- Keeps grapes and juice from spraying out of a conveyor's head, through the joint behind its hinged lid.
- The lid's rear edge and the fixed sheet behind it lie flush when shut, with a joint 8 mm wide between them. Both slope down to the rear.
- The casing is 258 mm wide inside.
- The lid lifts away for cleaning, and nothing may have to be undone for that.
- On the fixed sheet, the first obstacle is a rail's foot 94 mm behind its edge.
- Acid juice, daily hosing, sun.
- 300 a year.

A soft strip that belongs to the lid closes the joint and lifts off with it. It is a flat piece of 3 mm food-grade EPDM, laser-cut and glued to the lid's outside. EPDM stands sun, juice and hosing, where NBR would harden and crack in sunlight and ozone. Many common glues hold poorly on EPDM, so the strip takes a waterproof one made for EPDM on stainless steel.

The strip is 45 mm wide. Of this, 25 mm lies on the lid as the glued face. The other 20 mm spans the 8 mm joint and laps the fixed sheet by 12 mm. Since both sheets are flush, it lies flat without a step. It points down the slope, so rain and wash water run over the joint.

At 258 mm it is as long as the casing is wide inside, which is where the crop flies. The corners are rounded to 3 mm. The rail's foot is far out of reach.

The part in build123d (millimetres):

```python
"""Lid lip. Closes the gap behind the lid.
Food-grade EPDM, fixed with a waterproof glue made for EPDM on stainless steel.
x = 0 is the casing's middle, and z = 0 the outside of the lid and the fixed sheet. y runs down the slope from the lid's rear bend:
the lid ends at y = 60, and the fixed sheet begins at y = 68."""

import math
from build123d import *

def sin(a):
    return math.sin(math.radians(a))


def tan(a):
    return math.tan(math.radians(a))


T3 = 3.04
CASE_WIDTH = 264
CASE_ROOM = CASE_WIDTH - 2 * T3


def rounded_path(points, closed=True):
    """Lines through points; a third number rounds that corner."""
    spots, edges, ends = [Vector(p[0], p[1]) for p in points], [], []
    for k, p in enumerate(points):
        here = spots[k]
        if len(p) < 3:
            ends.append((here, None, here))
            continue
        a, b = (spots[k - 1] - here).normalized(), (spots[(k + 1) % len(spots)] - here).normalized()
        half = a.get_angle(b) / 2
        ends.append((here + a * (p[2] / tan(half)), here + (a + b).normalized() * (p[2] / sin(half) - p[2]), here + b * (p[2] / tan(half))))
    for k, (first, middle, last) in enumerate(ends):
        if middle is not None:
            edges.append(Edge.make_three_point_arc(first, middle, last))
        following = ends[(k + 1) % len(ends)][0]
        if (closed or k + 1 < len(ends)) and (following - last).length > 1e-6:
            edges.append(Edge.make_line(last, following))
    return Wire(edges)


def outline(points):
    area = sum(p[0] * q[1] - q[0] * p[1] for p, q in zip(points, [*points[1:], points[0]]))
    return Face(rounded_path(points if area > 0 else points[::-1]))


def oblong(x0, x1, y0, y1, r=0):
    return [(x, y, r) if r else (x, y) for x, y in ((x0, y0), (x1, y0), (x1, y1), (x0, y1))]


def plate(points, thick, *holes, windows=()):
    """A flat piece on z = 0. Each of holes is a diameter and its places."""
    with BuildPart() as part:
        with BuildSketch():
            add(outline(points))
            for d, spots in holes:
                with Locations(*spots):
                    Circle(d / 2, mode=Mode.SUBTRACT)
            if windows:
                add([outline(w) for w in windows], mode=Mode.SUBTRACT)
        extrude(amount=thick)
    return part.part


result = plate(oblong(-CASE_ROOM / 2, CASE_ROOM / 2, 35, 80, 3), 3)
```
